A battery's main fuse stands on two insulators with M8 threads, 50.8 mm apart, and this part holds them to the frame behind. All places are from the fuse's middle, seen from the front: the frame offers M5 nuts 115 mm left and 11 mm right, both 23.1 mm down; a steel web stands from 25.9 mm right and rises to 15 mm below the centreline; and a live bar crosses above the right-hand insulator, 18 mm up. A protective hood is fixed to the part with two M3 screws, 54 mm left at 3 and 12 mm up. The insulators are 20 mm across at their feet, the fitter puts 8 N m on each fuse bolt, and the room is dry; 2,000 a year.

Everything that this part joins lies in one plane, so a flat blank does it without a bend. I cut it by laser from 3 mm DC01 and zinc plate it. The thickness gives the pressed-in M8 studs a firm seat against the fitter's 8 N m, which the two frame screws, 126 mm apart, take as only 63 N each.

The outline follows the neighbours. A low arm runs left to the far screw. On the right, the lower edge stops 22.9 mm from the middle, 3 mm short of the steel web. Above the web it steps out to 38.4 mm, to carry the right-hand insulator, and passes 2 mm over the web's top.

The upper edge stays 13 mm above the centreline under the live bar. It rises to 18 mm only at the left, where the hood's foot sits. All corners have 2 mm radii.

The part in CadQuery (millimetres):

```python
"""Fuse plate. Origin: behind the middle of the fuse. The lower step clears the steel web, the upper one the live bar."""

import cadquery as cq

THICK = 3
CLEAR = {2.5: 2.7, 3: 3.4, 4: 4.5, 5: 5.5, 6: 6.6, 8: 9}  # clearance hole for each thread
CLINCH = {3: (4.2, 6.3, 1.5), 4: (5.4, 7.9, 2), 5: (6.4, 8.7, 2), 6: (8.7, 11, 4)}  # hole, body across, body high
CELL_T = 64
CELL_L = 280
COLUMNS = 8
POLE_PITCH = 240
SEPARATOR_T = 0.5
SWELL_SET = 1.7
LINER_T = 1
SHIM_T = 1  # each row is gauged, and takes from none to six shims for cells 0.5 thick or thin
PITCH = CELL_T + SEPARATOR_T + SWELL_SET  # of the cells, and of every link
ROW_L = COLUMNS * PITCH + SEPARATOR_T + SWELL_SET
BAY_L = ROW_L + 2 * SHIM_T
TIER_PITCH = POLE_PITCH + PITCH
TIER_ZS = [169, 169 + TIER_PITCH]
SHELF_LINE = 13
BAY_PLAY = 1.7
SHELVES = [*((z - CELL_L / 2 - LINER_T, -1) for z in TIER_ZS), (TIER_ZS[1] + CELL_L / 2 + LINER_T + BAY_PLAY, 1)]  # web's face, way of the flanges
BOLT_ZS = [z + way * SHELF_LINE for z, way in SHELVES]
FRONT_XS = [31.5 * (k - 8) for k in range(17)]  # holes for nuts; the others pass air
FUSE_PITCH = 50.8
FUSE_X = 241
FUSE_Z = 654
INSULATOR_SEAT = 13
HOOD_W = 36
HOOD_LEG = -44
HOOD_FOOT = 20
HOOD_SCREWS = [(HOOD_LEG - HOOD_FOOT / 2, z) for z in (3, 12)]  # from the fuse's middle
FUSE_PLATE_XS = [FRONT_XS[12], FRONT_XS[16]]

left, right, step = FUSE_PLATE_XS[0] - FUSE_X - 10, FUSE_PITCH / 2 + INSULATOR_SEAT, BAY_L / 2 - FUSE_X - 3
screws, foot = BOLT_ZS[2] - FUSE_Z, HOOD_LEG - HOOD_FOOT - 1
plan = [(left, screws - 9), (step, screws - 9), (step, -INSULATOR_SEAT), (right, -INSULATOR_SEAT), (right, INSULATOR_SEAT),
        (HOOD_LEG, INSULATOR_SEAT), (HOOD_LEG, HOOD_W / 2), (foot, HOOD_W / 2), (foot, screws + 9), (left, screws + 9)]
plate = (
    cq.Workplane("XY")
    .polyline(plan).close()
    .extrude(THICK)
    .edges("|Z").fillet(2)
    .faces(">Z").workplane(origin=(0, 0, 0))
    .rarray(FUSE_PITCH, 1, 2, 1).hole(8)  # press studs M8
    .pushPoints([(x - FUSE_X, screws) for x in FUSE_PLATE_XS]).hole(CLEAR[5])
    .pushPoints(HOOD_SCREWS).hole(CLINCH[3][0])
)

result = plate
```
